Four of these lie crosswise on a turning table, and hold the work for welding. Positions are measured from the turning axis, along the beam's centre line.

- Table: 2,480 mm across and 40 mm thick, with 22 mm holes at 635 and 1,115 mm, 120 mm to each side
- Customers' clamps need a T-slot of 28 mm to DIN 650, open at both ends
- Work up to 10 t; the table tilts to 90°, and one clamp may then pull with 50 kN
- Welding current, up to 275 A in all, passes from the work to the table through the beams
- Must not stand out noticeably past the table's edge
- People reach over the edges
- 16 a year

I take 100 mm S235 plate, flame-cut to 1,000 × 400 mm. The slot is 48 mm deep and leaves 52 mm under it. Even if only 100 mm of the beam's length shares a pull of 50 kN, between screws 240 mm apart, that floor bends with 67 MPa. The slot's lips are 28 mm thick.

The beam is held from below by four M20 screws in threads 36 mm deep. They lie beside the slot, so the top stays clear for clamps. The slot is milled through from end to end, so that nuts slide in from either side.

The outer corners are cut off, which keeps them at the table's edge; square ones would stand out 11 mm. The inner end tapers to 180 mm.

Top and underside stay free of paint, because the current passes there. Their straight edges are broken by 0.5 mm for hands.

CAD program (build123d, mm):

```python
"""Clamping beam. T-slot 28 to DIN 650. Top and underside stay free of paint: they carry the welding current.

x runs outward from the middle of the beam's length, which lies 735 mm from the turning axis; z = 0 is the underside, on the table.
"""

import math
from collections import namedtuple
from build123d import *

def face(way, level=0):
    """The plane at that coordinate, looking along way ("+X" to "-Z")."""
    axis = "XYZ".index(way[1])
    normal = [(way[0] == "+") * 2 - 1 if k == axis else 0 for k in range(3)]
    return Plane([level * (k == axis) for k in range(3)], x_dir=(0, 1, 0) if axis == 0 else (1, 0, 0), z_dir=normal)


def on(way, level, points=((0, 0),)):
    """Places on a face; each point gives the two other coordinates in the order x, y, z."""
    plane, axis = face(way), "XYZ".index(way[1])
    return [Plane((*p[:axis], level, *p[axis:]), x_dir=plane.x_dir, z_dir=plane.z_dir).location for p in points]


def grid(us, vs):
    return [(u, v) for u in us for v in vs]


PLATE_BREAK = 0.5
JAW_L = 1000
JAW_W = 400
JAW_H = 100
JAW_BOLTS = grid((-100, 380), (-120, 120))
PITCH = {3: 0.5, 4: 0.7, 5: 0.8, 6: 1, 8: 1.25, 10: 1.5, 12: 1.75, 16: 2, 20: 2.5, 24: 3}
Cut = namedtuple("Cut", "kind places d depth more")


def rounded_path(points, radii, closed):
    """Straights through the points, with an arc at each corner that has a radius."""
    points, stops = [Vector(p) for p in points], []
    for k, (here, radius) in enumerate(zip(points, radii)):
        if not radius:
            stops.append([here])
            continue
        back, ahead = (points[k - 1] - here).normalized(), (points[(k + 1) % len(points)] - here).normalized()
        half = math.acos(back.dot(ahead)) / 2
        middle = here + (back + ahead).normalized() * (radius / math.sin(half) - radius)
        stops.append([here + back * (radius / math.tan(half)), middle, here + ahead * (radius / math.tan(half))])
    edges = []
    for k, stop in enumerate(stops):
        if len(stop) == 3:
            edges.append(Edge.make_three_point_arc(*stop))
        following = stops[(k + 1) % len(stops)][0]
        if (closed or k < len(stops) - 1) and (following - stop[-1]).length > 1e-6:
            edges.append(Edge.make_line(stop[-1], following))
    return Wire(edges)


def outline(way, level, points, inset=0):
    """A face inside the corners (u, v) or (u, v, radius), drawn in by inset all round."""
    flat = [Vector(p[0], p[1]) for p in points]
    sense = math.copysign(1, sum(a.cross(b).Z for a, b in zip(flat, flat[1:] + flat[:1])))
    moved, radii = [], []
    for k, here in enumerate(flat):
        a, b = (here - flat[k - 1]).normalized(), (flat[(k + 1) % len(flat)] - here).normalized()
        spot = here + Vector(-a.Y - b.Y, a.X + b.X) * (sense * inset / (1 + a.dot(b)))
        moved.append((spot.X, spot.Y))
        radii.append(max(points[k][2] - inset * sense * math.copysign(1, a.cross(b).Z), 0.5) if len(points[k]) > 2 else 0)
    return Face(rounded_path([place.position for place in on(way, level, moved)], radii, True))


def oblong(u0, u1, v0, v1, *radius):
    return [(u0, v0, *radius), (u1, v0, *radius), (u1, v1, *radius), (u0, v1, *radius)]


def slab(axis, start, end, points, mode=Mode.ADD):
    """The outline extruded along an axis between two levels."""
    extrude(outline("+" + axis, start, points), amount=end - start, dir=face("+" + axis).z_dir, mode=mode)


def block(x0, x1, y0, y1, z0, z1, mode=Mode.ADD):
    slab("Z", z0, z1, oblong(x0, x1, y0, y1), mode)


def spun(profile, places=(Location(),), mode=Mode.ADD):
    """A profile of (diameter, z) revolved about the z axis of each place."""
    solid = Solid.revolve(Face(Wire.make_polygon([(d / 2, 0, z) for d, z in profile])), 360, Axis.Z)
    add([solid.moved(place) for place in places], mode=mode)


def keep_blank(piece):
    if not hasattr(piece, "cuts"):
        piece.blank, piece.cuts = piece.part, []


def noted(piece, *cut):
    """Keeps the blank as it comes to the machine, and the list of what is cut from it."""
    keep_blank(piece)
    piece.cuts.append(Cut(*cut))


def drill(piece, places, d, depth, kind="drill", point=0.18):
    noted(piece, kind, places, d, depth, None)
    spun([(0, 0), (d, 0), (d, -depth), (0, -depth - point * d)], places, Mode.SUBTRACT)


def tap(piece, places, d, depth):
    """A thread at its major diameter, over a core hole that is three pitches deeper."""
    noted(piece, "tap", places, d, depth, None)
    core, floor = d - PITCH[d], -depth - 3 * PITCH[d]
    spun([(0, 0), (d, 0), (d, -depth), (core, -depth), (core, floor), (0, floor - 0.18 * core)], places, Mode.SUBTRACT)


def pocket(piece, places, width, height, radius, depth):
    noted(piece, "pocket", places, 2 * radius, depth, (width, height))
    solid = Solid.extrude(outline("+Z", 0, oblong(-width / 2, width / 2, -height / 2, height / 2, radius)), (0, 0, -depth))
    add([solid.moved(place) for place in places], mode=Mode.SUBTRACT)


def dressed(piece, sides, size, free=lambda edge: True):
    """Breaks the free edges of these faces of a cut piece; gives each face with its edges."""
    keep_blank(piece)
    rims = [(side, side.edges().filter_by(free)) for side in sides]
    chamfer([edge for _, edges in rims for edge in edges], size)
    return {"rims": rims, "break": size}


def done(piece, **stock):
    """The finished shape, which carries its blank, its cuts and the sizes of its stock."""
    part = piece.part
    part.blank, part.cuts, part.stock = getattr(piece, "blank", None), getattr(piece, "cuts", []), stock
    return part


half = [(-JAW_L / 2, JAW_W / 2 - 110), (400 - JAW_L / 2, JAW_W / 2), (JAW_L / 2 - 10, JAW_W / 2), (JAW_L / 2, JAW_W / 2 - 90)]
with BuildPart() as beam:
    slab("Z", 0, JAW_H, half + [(x, -y) for x, y in half[::-1]])
    tap(beam, on("-Z", 0, JAW_BOLTS), 20, 36)
    drill(beam, on("+Z", JAW_H, JAW_BOLTS), 6.6, 58)
    pocket(beam, on("+Z", JAW_H), JAW_L + 40, 28, 10, 48)
    noted(beam, "tee", on("+Z", JAW_H), 46, 48, (JAW_L, 20, 28))
    block(-JAW_L, JAW_L, -23, 23, JAW_H - 48, JAW_H - 28, Mode.SUBTRACT)
    underside, *_, top = beam.faces().filter_by(Axis.Z).group_by(Axis.Z)
    edges = dressed(beam, [*underside, *top], PLATE_BREAK, GeomType.LINE)

result = done(beam, **edges)
```
